- Front half of a small tilting camera head under a toy quadcopter's nose. It holds the lens and forms half of the pivots.
- Datum: where the tilt axis (x) crosses the lens axis (z, forward).
- Camera module: round lens holder, 7.2 mm at z 0 and 7.04 mm at z 8.1, then 6.2 mm to about z 8.8; board 6.2 × 7.2 mm behind z 0. It goes in from behind and is glued.
- Back half: meets at z 0; two 1.4 mm screws come from behind at x ±5.7.
- Body cheeks: inner faces at x ±9.28, slots 5.2 mm wide for the pivots, and room to x ±12. A 5 × 1 mm O-ring goes between head and cheek on each side, squeezed by about a sixth.
- Clear radius round the tilt axis: 7.3 mm, except for the lens.
- Turned by a finger; 50,000 a year.

Splitting the head through the tilt axis lets both halves leave a plain two-part mould, and the module drops in from behind. ABS takes the small tapping screws.

The barrel has a 6.5 mm radius, inside the 7.3 mm limit, and ends at x ±8.45. That leaves 0.83 mm to the cheek for a 1 mm ring, which is the squeeze asked for. The half trunnions are solid, 5 mm across, and reach to x ±11.6.

A 10 mm boss carries the lens. Its bore follows the holder's taper with about 0.05 mm each side and ends at a 6.4 mm lip at z 8.1, so the module finds its depth before the glue sets. In front of the lens the lip flares to 7.6 mm, to stay out of the picture. Two bosses with 1.1 mm pilot holes, 4.4 mm deep, take the screws; elsewhere the barrel's wall is 1 mm.

A web joins each screw boss to the barrel's end wall, from z 0, where it is 2.8 mm wide, to the barrel's front wall. Without it, a slot only 0.16 mm wide at z 0 would lie between them and close about 4.4 mm further in, and a steel blade that thin would soon break. The steel beside the web tapers from 1 mm to 0.8 mm before its rounded end.

CAD program (CadQuery, mm):

```python
"""Camera front."""

import math
import cadquery as cq

WALL = 1.0
RIB_DRAFT = 0.6
SMALL_PILOT = 1.1
SMALL_BOSS = 3.2
HEAD_R, HEAD_HALF, LENS_D, LENS_FACE = 6.5, 8.45, 10, 9.4
TRUNNION_D, TRUNNION_END = 5, 11.6
HEAD_SCREW_X = 5.7
BOSS_WEB = 2.8  # joins a screw boss to the end wall; the slot between them would need steel only 0.16 thick
tan = lambda degrees: math.tan(math.radians(degrees))
both_sides = lambda half: [*half, *((-x, y) for x, y in reversed(half))]


def peg(x, y, d, z0, z1, draft=RIB_DRAFT):
    """A boss that is d across at z0."""
    high = abs(z1 - z0)
    way = cq.Vector(0, 0, z1 - z0)
    cone = cq.Solid.makeCone(d / 2, d / 2 - high * tan(draft), high, cq.Vector(x, y, z0), way)
    return cq.Workplane(obj=cone)


def across(points, x0, x1):
    """A side view (y, z) carried along x."""
    return cq.Workplane("YZ").workplane(offset=x0).polyline(points).close().extrude(x1 - x0)


def turned(points):
    """A half section (r, z) revolved about z."""
    return cq.Workplane("XZ").polyline(points).close().revolve(360, (0, 0, 0), (0, 1, 0))


def head_barrel(wall):
    """The camera's barrel about x, or with a wall the room in it."""
    r, half = HEAD_R - wall, HEAD_HALF - wall
    points = both_sides([(half, 0), (half, 2.8), (half - 0.2, r)])
    section = cq.Sketch().polygon([*points, points[0]]).vertices(">Y").fillet(1.3 - wall)
    return cq.Workplane("XY").placeSketch(section).revolve(360, (0, 0, 0), (1, 0, 0))


def head_skin():
    """The camera head with its lens toward +z and its top toward +y."""
    lens = turned([(0, 0), (LENS_D / 2 + 0.2, 0), (LENS_D / 2, LENS_FACE - 0.5), (LENS_D / 2 - 0.5, LENS_FACE), (0, LENS_FACE)])
    trunnions = cq.Workplane("YZ").circle(TRUNNION_D / 2).extrude(TRUNNION_END, both=True)
    return head_barrel(0).union(lens).union(trunnions)


half = (
    head_skin()
    .intersect(cq.Workplane("XY").box(4 * TRUNNION_END, 4 * HEAD_R, 2 * LENS_FACE, centered=(True, True, False)))
    .cut(head_barrel(WALL))
)
for x in (-HEAD_SCREW_X, HEAD_SCREW_X):
    half = half.union(peg(x, 0, SMALL_BOSS + 0.1, HEAD_R - 0.5, 0).intersect(head_barrel(WALL / 2)))
    web = both_sides([(BOSS_WEB / 2, 0), (BOSS_WEB / 2 + HEAD_R * tan(RIB_DRAFT), HEAD_R)])
    half = half.union(across(web, x, math.copysign(HEAD_HALF, x)).intersect(head_barrel(WALL / 2)))
    half = half.cut(cq.Workplane("XY").center(x, 0).circle(SMALL_PILOT / 2).extrude(4.4))
half = half.cut(
    turned([(0, 0), (3.65, 0), (3.57, LENS_FACE - 1.3), (3.2, LENS_FACE - 1.3), (3.2, LENS_FACE - 0.4), (3.8, LENS_FACE), (0, LENS_FACE)])
)

result = half
```
